A rescue drone must know when it floats, so that its rotors stop. It measures whether current passes between two contacts in its underside. This part is one contact; the craft has two pairs.

- Hull: a moulded plastic post with a 3.2 mm bore. At the outside the bore opens into a recess of 5.2 mm, about 0.4 mm deep.
- From the recess's floor to the post's inner end: 9.3 mm.
- Outside: it must touch the water, but not catch on sand or rope.
- Inside: one or two thin wires (AWG 28) are soldered to it.
- It goes in from outside, and must hold and seal there.
- Always in salt water or salt air, at a few volts.
- Needed: 8,000 a year.

Salt water attacks most metals, so the pin is 316 stainless. A steady voltage would pit even that, so the pins should be read in short pulses. A small round part with a head is turned from bar in one go; tumbling then takes off the burrs.

The head is 5 mm across and 1 mm high. It fills the recess with 0.1 mm of adhesive all round and stands about 0.6 mm proud of the hull: enough to meet the water, too little to catch. Its shoulder stops the pin at the right depth and covers the bore, so water has to pass two glued faces.

The shank is 3 mm, again with 0.1 mm for adhesive. It is 14.3 mm long and so stands 5 mm out of the post inside, where the wires are soldered clear of the plastic. With ordinary flux, solder doesn't wet stainless steel. So the last 4 mm of the shank are tinned with an acid flux, wiped thin to pass the 3.2 mm bore, and washed, all before the pin is glued in; the wires then take with ordinary solder and flux. A 0.4 mm chamfer leads it into the bore.

CAD program (OpenSCAD, mm):

```openscad
// Water pin. z = 0 is the shoulder under its head.

$fn = 96;

RING_H = 65;
PROBE_D = 3;
PROBE_HEAD = 5;
PROBE_TOP = -50;

length = PROBE_TOP + RING_H - 0.7;

// A profile of (radius, height) points, turned about Z.
module turned(points) {
    rotate_extrude() polygon(points);
}

turned([
    [0, -1],
    [PROBE_HEAD / 2, -1],
    [PROBE_HEAD / 2, 0],
    [PROBE_D / 2, 0],
    [PROBE_D / 2, length - 0.4],
    [PROBE_D / 2 - 0.4, length],
    [0, length]
]);
```
